- Inner half of a wafer pod's door, and its clean face. Datum: middle of that face, z outwards.
- Outline 365 x 307, R17, at z 18.6.
- Cover: underside z 16.1, screw bosses down to 13.1, 3.5 x 13 screws seated at 15.3, pin cups down to 4.6 (13.5 round at (−70, 105), 16.5 long at (70, −105)).
- Cams at x ±129: hubs 19 across, discs 72 across at z 7.6 to 10.6. Each needs a 7 mm stop at radius 36: −30° right, 150° left.
- Latch arms, z 11 to 15: up from each cam 20 wide; down 16, then 28 at the rim.
- Leaf springs 70 x 1.2, upright at x ±88.
- Gasket foot, 3.6 wide, round a 353 x 294 line, R12.
- Wafer-spring frame, 99.4 x 253.7 x 1.6, centred 2.1 low, pushes with 58 N; purge adds 104 N. Three sprung noses on each long edge, at its middle and 90 above and below, make it 100.6 wide there when free.
- Washed; no metal on the clean face. 50,000 a year.

Up to 162 N pushes the door outwards, so stiffness leads. The housing is a PC tray with a 3 floor and rim and a grid of ribs 2.2 thick. Its 20 screw bosses stand on the ribs, where the cover closes it into a box. Pilots stop 1.5 short of the clean face, so steel stays outside.

It is injection moulded without slides. One mould half forms the latch tray: bearing rings with 0.3 play, hollow stop pegs, slotted posts for the leaf springs, cup sockets, and guides for the arms. The other half forms the clean face.

On that face two ribs, 2.5 high and 3 apart, grip the gasket's foot. A 100 x 254 recess holds the wafer springs on ledges 4.2 deep, with a middle 7 deep for their stroke. Six beads of 0.3 keep the frame in and strip off the core. Ribs end below the cover, so water can run out.

The part in CadQuery (millimetres):

```python
"""Door housing."""

import cadquery as cq
import math

DRAFT = 1
FIT_DRAFT = 0.6
PLATE = 3
RIB = 2
RIB_ROOT_R = 1
SHORT = 13
PILOT = 3
TIP_ROOM = 0.8
BOSS = 8.5
WAFER_T = 0.775
SLOTS = 25
PITCH = 10
FIRST_SLOT = 44
MID_Z = 166.5
DOOR, DOOR_T, COVER_T, RECESS, RECESS_Z = (365, 307, 17), 18.6, 2.5, (100, 254, 2), 7
KEY_X = 129
PIN_HOLE = 9.5
REGISTER = (70, -105)
GASKET = (353, 294, 12)
GASKET_W = 3
GASKET_RIB = 2.5
CAM_R = 36
CAM_Z = 7.6
CAM_T = 3
HUB_D = 19
STOP_D = 7
STOP_ANGLE = -30
ARM_Z = 11
GUIDE_Y = 52
PLAY = 0.3
ARM_W, TIP_W = (20, 16), (20, 28)  # upper and lower arms differ, so that a door that is upside down can't be latched
LEAF_X = -41
LEAF_L = 70
LEAF_T = 1.2
GRID_X, GRID_Y, RIM_SCREW_X = (30, 60, 106), (60, 141), 170  # the housing's ribs; the cover is screwed on where they cross
RETAINER_Z = 4.2
LEDGE_W = 3
FINGER_T = 1.6
HOOKS_Y = (-90, 0, 90)
HOOK_W = 8
HOOK_REACH = 0.3
COVER_Z = DOOR_T - COVER_T
COVER_SEAT = DOOR_T - 3.3
SLOT_Z = [FIRST_SLOT + k * PITCH for k in range(SLOTS)]
STACK = (0, (SLOT_Z[0] + SLOT_Z[-1] + WAFER_T) / 2 - MID_Z, 0)  # the middle of the wafers, on the door
KEYS = [(KEY_X, 0), (-KEY_X, 0)]
COVER_SCREWS = [(u * x, v * y) for xs, y in zip(((*GRID_X[1:], RIM_SCREW_X), GRID_X[::2]), GRID_Y) for x in xs for u in (1, -1) for v in (1, -1)]


def grown(outline, by):
    width, height, radius = outline
    return width + 2 * by, height + 2 * by, radius + by


def rect(width, height, radius=0):
    sketch = cq.Sketch().rect(width, height)
    return sketch.vertices().fillet(radius) if radius else sketch


def placed(body, places):
    """Copies of the body at those places."""
    return cq.Workplane().pushPoints(places).eachpoint(lambda place: body.val().moved(place))


def boss(d, z0, z1, draft=DRAFT):
    """A round boss or pocket, d across at z0, that narrows toward z1."""
    height = abs(z1 - z0)
    tip = d / 2 - height * math.tan(math.radians(draft))
    return cq.Workplane(obj=cq.Solid.makeCone(d / 2, tip, height, cq.Vector(0, 0, z0), cq.Vector(0, 0, z1 - z0)))


def pilot(z0, z1):
    """The blind hole that a screw forms its thread in."""
    return boss(PILOT, z0, z1, FIT_DRAFT)


def drafted(outline, z0, z1, draft=DRAFT):
    """A pad, rib or pocket with that symmetrical outline at z0, that narrows toward z1."""
    body = cq.Workplane().placeSketch(outline).extrude(abs(z1 - z0), taper=draft)
    if z1 < z0:
        body = body.rotate((0, 0, 0), (1, 0, 0), 180)
    return body.translate((0, 0, z0))


def prism(outline, z0, z1):
    return cq.Workplane(origin=(0, 0, z0)).placeSketch(outline).extrude(z1 - z0)


def ring(r0, r1, z0, z1):
    """A round rib, r0 to r1 at z0, that thins toward z1."""
    lean = abs(z1 - z0) * math.tan(math.radians(FIT_DRAFT))
    points = [(r0, z0), (r1, z0), (r1 - lean, z1), (r0 + lean, z1)]
    return cq.Workplane("XZ").polyline(points).close().revolve(360, (0, 0, 0), (0, 1, 0))


def door_recess():
    """The stepped hollow in the door's inner face: the retainer lies on its ledges, and the fingers swing into its middle."""
    width, length, radius = RECESS
    middle = drafted(rect(width - 2 * LEDGE_W, length - 1, radius), RETAINER_Z, RECESS_Z)
    middle = middle.faces(">Z").edges().fillet(RIB_ROOT_R)
    return drafted(rect(*RECESS), 0, RETAINER_Z).union(middle).translate(STACK)


def pin_cups(wall):
    """Places and outlines of the slot and the hole for the port's registration pins, that far outside their skin. The slot points at the hole."""
    (x, y), d = REGISTER, PIN_HOLE + 2 * wall
    place = cq.Location((x, y, 0), (0, 0, 1), math.degrees(math.atan2(y, x)))
    return [(place, cq.Sketch().slot(3, d)), (cq.Location((-x, -y, 0)), cq.Sketch().circle(d / 2))]


def door_ribs():
    """Screwed to these ribs, the cover makes a stiff box of the door. They stop short of it, so that wash water runs out."""
    length, stub, t = DOOR[1] - PLATE, 34, 2.2
    corners = [(u, v) for u in (1, -1) for v in (1, -1)]
    layout = [
        (2 * GRID_X[1], t, [(0, 0)]),
        (t, length, [(s * x, 0) for x in GRID_X[:2] for s in (1, -1)]),
        (2 * GRID_X[2], t, [(0, s * y) for y in GRID_Y for s in (1, -1)]),
        (t, length / 2 - GRID_Y[0], [(u * GRID_X[2], v * (length / 2 + GRID_Y[0]) / 2) for u, v in corners]),
        (stub, t, [(u * (DOOR[0] - PLATE - stub) / 2, v * GRID_Y[0]) for u, v in corners]),
    ]
    ribs = cq.Workplane()
    for width, height, places in layout:
        ribs.add(placed(drafted(rect(width, height), PLATE, COVER_Z - PLATE), places))
    return ribs


arm_floor, leaf_x, catch = ARM_Z - 0.1, KEY_X + LEAF_X, RETAINER_Z - FINGER_T - 0.1

door = (
    drafted(rect(*DOOR), DOOR_T, 0)
    .cut(drafted(rect(*grown(DOOR, -PLATE)), DOOR_T, PLATE))
    .union(drafted(rect(*grown(RECESS, 4.5)), PLATE, RECESS_Z + PLATE, 30).translate(STACK))
    .union(door_ribs())
)
floor_edges = cq.selectors.BoxSelector((-DOOR[0], -DOOR[1], PLATE - 0.01), (DOOR[0], DOOR[1], PLATE + 0.01))
door = door.edges(floor_edges).fillet(RIB_ROOT_R)
door = door.cut(door_recess())

# the retainer snaps behind these beads
bead = (
    cq.Workplane("XZ")
    .polyline([(0.5, 0.3), (0, 0.3), (-HOOK_REACH, catch - 0.8), (-HOOK_REACH, catch - 0.2), (0, catch), (0.5, catch)])
    .close()
    .extrude(HOOK_W / 2, both=True)
)
door = door.union(placed(bead, [
    cq.Location((s * RECESS[0] / 2, STACK[1] + y, 0), (0, 0, 1), turn)
    for s, turn in ((1, 0), (-1, 180)) for y in HOOKS_Y
]))

for by in (GASKET_W / 2 + 1.6, -GASKET_W / 2):  # two ribs make the gasket's groove
    inside = prism(rect(*grown(GASKET, by - 1.6)), -GASKET_RIB, 0)
    door = door.union(prism(rect(*grown(GASKET, by)), -GASKET_RIB, 0).cut(inside))

for (place, outside), (_, socket) in zip(pin_cups(2 * RIB + 0.1), pin_cups(RIB + 0.1)):  # sockets that locate the cover
    door = door.union(placed(drafted(outside, PLATE, 8), [place]))
    door = door.cut(placed(drafted(socket, COVER_Z, PLATE, FIT_DRAFT), [place]))

door = door.union(placed(boss(BOSS, PLATE, COVER_Z - PLATE), COVER_SCREWS))
door = door.cut(placed(pilot(COVER_Z, COVER_SEAT - SHORT - TIP_ROOM), COVER_SCREWS))

# stop peg
stop_x = KEY_X + CAM_R * math.cos(math.radians(STOP_ANGLE))
stop_y = CAM_R * math.sin(math.radians(STOP_ANGLE))
stops = [(stop_x, stop_y), (-stop_x, -stop_y)]
door = door.union(placed(boss(STOP_D, PLATE, CAM_Z + CAM_T, FIT_DRAFT), stops))
door = door.cut(placed(boss(STOP_D - 2 * RIB, CAM_Z + CAM_T, PLATE), stops))

leaf_ends = [(u * leaf_x, v * (LEAF_L / 2 - 1)) for u in (1, -1) for v in (1, -1)]
door = door.union(placed(drafted(rect(6, 7, 1), PLATE, ARM_Z), leaf_ends))
leaf_slot = drafted(rect(LEAF_T + 0.2, LEAF_L + 0.4), PLATE, DOOR_T, -FIT_DRAFT)
door = door.cut(placed(leaf_slot, [(leaf_x, 0), (-leaf_x, 0)]))

door = door.union(placed(ring((HUB_D + PLAY) / 2, HUB_D / 2 + 2.2, PLATE, CAM_Z - 0.1), KEYS))
for y, width in zip((GUIDE_Y, -GUIDE_Y), ARM_W):
    guides = [(x, y) for x, _ in KEYS]
    door = door.union(placed(drafted(rect(width + 8, 2.4), PLATE, COVER_Z), guides))
    door = door.cut(placed(drafted(rect(width + PLAY, 4), arm_floor, DOOR_T, -FIT_DRAFT), guides))

# Where the latch tips leave the door.
for y, tip in zip((DOOR[1] / 2 - 1, 1 - DOOR[1] / 2), TIP_W):
    notch = drafted(rect(tip + PLAY, 8), ARM_Z, DOOR_T + 1, -3)
    door = door.cut(placed(notch, [(x, y) for x, _ in KEYS]))

result = door
```
